In the waist frame of a powered lifting exoskeleton, a 5 mm cable loom leaves each end of a hollow aluminium beam, and this part keeps it off the sawn edge while it flexes with a hip unit that shifts by 30 mm. Measured from the middle of the loom's cell in the beam's end face, the cell is 32 x 17 mm with 0.8 mm corner radii and is free for 40 mm inward; the hip unit slides over the beam's end, so nothing may stand outside the beam's own 40 x 20 mm outline. The loom is threaded with its plug on, 11 x 7 mm, sweat and damp reach the part, and 600 are needed a year.

The loom needs a smooth, rounded mouth, and the slide needs the beam's outside left clear. So this is a plug that sits wholly inside the cell, without a flange: 31.5 x 16.5 mm, which leaves 0.25 mm of glue line on each side, and 6 mm long. The process sets that gap: sintered PA12 varies by about 0.3 mm either way, so a plug of 31.9 x 16.9 mm could come out at 32.2 x 17.2 mm and not enter the cell. At 31.5 x 16.5 mm the largest piece still has 0.1 mm on each side. The smallest has 0.4 mm, so the plug is set in a gap-filling glue.

The hole is a 26 x 12 mm slot. It passes the 11 x 7 mm plug with room for its latch, and lets the loom wander along the cell's longer side as the hip unit moves. Both rims are rounded at 2 mm, since the loom bends over the outer one and is pulled past the inner one during threading. That leaves a 2 mm straight land between them.

PA12 is tough, doesn't corrode and is kind to cable sleeves. At 600 small pieces a year, sintering them in batches avoids paying for a mould. Sintering leaves a grainy skin that would rub the loom, so each batch is tumbled until the rims are smooth.

CAD program (CadQuery, mm):

```python
"""Beam grommet."""

import cadquery as cq

BEAM_H = 40
BEAM_D = 20
BEAM_WALL = 1.5
GROMMET_GAP = 0.25  # glue line on each side; sintered PA12 varies by 0.3 either way over the whole width
BEAM_CHAMBER, BEAM_FILLET = 3.5, 0.8  # height of the beam's low chamber, which lies under the loom's cell; corner radius of the cell
GROMMET_L, GROMMET_HOLE = 6, (26, 12)  # in each end of the beam; the loom's plug passes through

BEAM_WEB = -BEAM_H / 2 + BEAM_WALL + BEAM_CHAMBER  # its lower face
BEAM_CELL = (BEAM_WEB + BEAM_WALL, BEAM_H / 2 - BEAM_WALL)

half, deep = (BEAM_CELL[1] - BEAM_CELL[0]) / 2, BEAM_D / 2 - BEAM_WALL
grommet = (
    cq.Workplane("XY")
    .rect(2 * (half - GROMMET_GAP), 2 * (deep - GROMMET_GAP))
    .extrude(-GROMMET_L)
    .edges("|Z")
    .fillet(BEAM_FILLET - GROMMET_GAP)
)
grommet = grommet.cut(cq.Workplane("XY").slot2D(*GROMMET_HOLE).extrude(-GROMMET_L))

# both rims of the hole
rim = cq.selectors.BoxSelector(
    (-half + 1, -deep + 1, -GROMMET_L - 1), (half - 1, deep - 1, 1)
)
grommet = grommet.faces("|Z").edges(rim).fillet(2)

result = grommet
```
